We need the fixed post that ends the base rotation of a robot arm. It stands upright in a blind hole, 26 mm across and 22 mm deep, in a cast aluminium boss. Take the boss's top face as datum.

A lug on the turning part meets the post from either side, between 20 and 32 mm above that face. A turning ring passes 15 mm from the post's axis. A polyurethane sleeve of 26 mm outside diameter, bored to suit, goes round the post and must be held on and renewable.

In normal use the lug pushes with up to 2.6 kN, and nothing may yield. In a crash at full speed the arm brings about 380 J. The post must absorb this and stay below the 30 kN that the lug can bear. A spent post has to come out of its blind hole. We build 200 arms a year, one post each.

The post has two duties: stay elastic at 2.6 kN, and fold before the lug breaks. That calls for ductile steel, so I turn it from S355 bar.

The neck is 18 mm across and 27 mm high, so the lug bears at about 23.5 mm. At the neck's root 2.6 kN × 22.5 mm over 573 mm³ gives about 100 MPa, well under yield. Fully plastic, at an assumed 430 MPa, the neck carries about 420 N m, or 19 kN at the lug. 380 J then takes about 52° of bend. Both figures need a crash test.

A 1 mm cone eases the step at the root. The foot is 26.05 mm across, a 0.05 mm press fit over the full 22 mm, with a 1 mm chamfer to start it. A fully round foot would trap air in the blind hole, which would hold it off the floor, so a flat 0.3 mm deep runs along the foot's full length. The flat is set facing the turning ring, clear of the lug's push. An M10 thread in the top, 12.5 mm deep, holds the buffer's screw and washer. It ends well above the root, so it doesn't weaken the section that bends. After a crash it leans about 52° from the hole's axis, so a puller can't draw the post straight by it. The bent neck is sawn off just above the boss, and the foot is drilled and tapped M10 on its own axis, 15 mm deep, for the puller.

CAD program (CadQuery, mm):

```python
"""Stop post. Takes the lug's push in normal use (2.6 kN) without harm. In a crash its ductile neck folds at 18 to 24 kN, while the turret's lug bears 30, and takes up the 380 J of the
loaded arm at full speed in 50 degrees of bend; the neck is then sawn off, the foot tapped and drawn out, and the post renewed with its buffer."""

import cadquery as cq

STOP_D = 26
STOP_H = 27
STOP_NECK_D = 18
STOP_ROOT = 1
STOP_FOOT_L = 22
STOP_PRESS = 0.05
STOP_VENT = 0.3  # depth of the flat along the foot, which lets the air out of the blind hole

STOP_FOOT_R = (STOP_D + STOP_PRESS) / 2
STOP_PROFILE = [(0, -STOP_FOOT_L), (STOP_FOOT_R, -STOP_FOOT_L), (STOP_FOOT_R, 0), (STOP_NECK_D / 2 + STOP_ROOT, 0), (STOP_NECK_D / 2, STOP_ROOT),
                (STOP_NECK_D / 2, STOP_H), (0, STOP_H)]
TAP_D, TAP_DEPTH, TAP_PITCH = 10, 12.5, 1.5

post = (
    cq.Workplane("XZ")
    .polyline(STOP_PROFILE)
    .close()
    .revolve(360, (0, 0), (0, 1))
    .faces("<Z or >Z")
    .edges()
    .chamfer(1)
)

# the hole that is drilled before it is tapped, then the thread
post = post.faces(">Z").workplane(origin=(0, 0, STOP_H)).hole(TAP_D - TAP_PITCH, TAP_DEPTH + 2 * TAP_PITCH)
post = post.faces(">Z").workplane(origin=(0, 0, STOP_H)).hole(TAP_D, TAP_DEPTH)

# the flat is on +y, toward the turning ring
flat = (
    cq.Workplane("XZ", origin=(0, STOP_FOOT_R - STOP_VENT, 0))
    .rect(2 * STOP_D, 3 * STOP_FOOT_L)
    .extrude(-STOP_D)
)

result = post.cut(flat)
```
